Three of these guide the 3.2 mm lifting rope of a telescoping panel hoist, so 9,000 are needed a year, for use in plaster dust. Each turns on an 8 mm pin, in a bought bush of 10 mm outside diameter and 8 mm length, between cheeks 9.5 mm apart, and leads the rope through up to half a turn with its centre line 19.6 mm from the pin's axis, at a pull of up to 1.5 kN. At the top of the stroke the rim of one of them also runs in between two fixed plates 9.5 mm apart, whose edges lie 19 mm from the pin's axis, while its mast, a triangular tube with 1 mm of play at each face, may stand 1.7 mm to either side.

Running in between the fixed plates decides the shape. A disc that filled the cheeks all the way out would have only 0.5 mm a side there, and the mast can wander by 1.7 mm.

So the hub is 8.5 mm wide, which guides the pulley between its cheeks, and from 20 mm diameter outward both faces taper to a 5.6 mm rim. Where the plates begin, the disc is 6.3 mm thick and has 1.6 mm a side; its rim has 1.95 mm. That is too little for 1.7 mm of mast play and 0.5 mm of its own, 2.2 mm in all: between square-edged plates, the rim can come up 0.3 mm under a plate's lower edge and catch there, and further under it if the mast also twists. A 5.1 mm rim would only just clear, with walls of 0.55 mm beside the groove and nothing left for the twist.

So the plates' designer is asked for a 1.5 mm chamfer on the inner edges of both: along the bottom, round the corner beside the pulley, which the rim meets first, and 10 mm up from there. It gives the rim 3.45 mm a side where it runs in, about 1.2 mm more than the 2.2 mm, for the twist. The chamfer and then the disc's own taper lead it between the plates. The pulley depends on that chamfer, and mustn't be fitted with plates that lack it.

The outside diameter is 44 mm. A round-bottomed groove, 4 mm wide and 4 mm deep, takes the whole rope and puts its centre line where it is wanted; the root is 36 mm, 11 times the rope. Half a turn loads the bush with up to 3 kN, or 47 MPa.

It is turned complete from free-cutting steel bar and zinc-plated, with the reamed bore left bare for the bush.

The model, in CadQuery:

```python
"""Pulley. Its faces taper to a narrow rim, for the one that runs in between two fixed plates at the top of the stroke."""

import cadquery as cq

PULLEY_D = 44
PULLEY_W = 8.5
PULLEY_BORE = 10
GROOVE_D = 4
PULLEY_RIM_W = 5.6
PULLEY_HUB_D = 20

PULLEY_FACE = [(0, PULLEY_W / 2), (PULLEY_HUB_D / 2, PULLEY_W / 2), (PULLEY_D / 2, PULLEY_RIM_W / 2)]

groove = (
    cq.Workplane("XZ")
    .pushPoints([(PULLEY_D / 2, 0)])
    .slot2D(2 * GROOVE_D, GROOVE_D)
    .revolve(360, (0, 0, 0), (0, 1, 0))
)

pulley = (
    cq.Workplane("XZ")
    .polyline(PULLEY_FACE + [(r, -z) for r, z in reversed(PULLEY_FACE)])
    .close()
    .revolve(360, (0, 0, 0), (0, 1, 0))
    .cut(groove)
    .faces(">Z")
    .workplane(origin=(0, 0, 0))
    .hole(PULLEY_BORE)
)

result = pulley
```
